The 24 V battery of a stair climber has seven columns of five round cells. This part joins the ends of two neighbouring columns: the five cells of each in parallel, and the two columns in series.

From the middle of the ten cells, their axes lie at x ±10.25 mm and at y 0, ±20.5 and ±41. All ten end faces lie in one plane. One column shows its plus buttons, 6.6 mm across, and the other its flat steel bases. The steel can round each plus button is minus, and its rim lies 1.2 mm below the button's face.

The pack delivers 10.5 A, and 16 A at peak. An insulating film lies directly on the part, so it must be flat and thin. The pack is closed and dry inside. Material cost matters, as there are six in each pack: 3,600 a year.

Five pairs of cells share the current, so at 16 A each pair passes 3.2 A. That is little enough for steel instead of pure nickel. A steel rung 10 mm wide and 0.3 thick, 20.5 mm long, has about 1 mΩ and turns 3.2² × 0.001 = 10 mW into heat.

I take DC01 strip that is sold nickel-plated. At 0.3 mm it can be spot-welded to the cells and lies flat under the film. Laser cutting needs no die.

The outline is 30.5 × 92 mm, 5 mm beyond the outer cells' axes all round, so each 6.6 mm button is fully covered. Four windows, 10.5 mm square, leave a ladder: two 10 mm rails along the columns and five 10 mm rungs, one straight across each pair.

On the plus side, rail and rungs pass over the minus rims of the cans with only 1.2 mm of air between. A dent or a bead of weld metal there would short five cells at once. So I ask the pack's designer for a self-adhesive insulating ring of fish paper on each plus end, five to a link, stuck on before the link is welded: 18 mm outside, 9 mm in the bore and 0.2 thick. Its bore clears the 6.6 mm button by 1.2 mm all round, and it takes only 0.2 of the 1.2 mm under the link, which so stays flat. The model still has only the bare link, without these rings.

CAD program (CadQuery, mm):

```python
"""Cell link. Each plus end gets its insulating ring before this is welded on."""

import cadquery as cq

CELL_PITCH = 20.5
PARALLEL = 5
LINK_T = 0.3


def link_outline(columns):
    """Nickel-plated strip across that many columns of cells."""
    outline = cq.Workplane("XY").rect(
        (columns - 1) * CELL_PITCH + 10, (PARALLEL - 1) * CELL_PITCH + 10
    )
    if columns > 1:
        outline = outline.rarray(CELL_PITCH, CELL_PITCH, 1, PARALLEL - 1).rect(
            CELL_PITCH - 10, CELL_PITCH - 10
        )
    return outline


result = link_outline(2).extrude(LINK_T).edges("|Z").fillet(2)
```
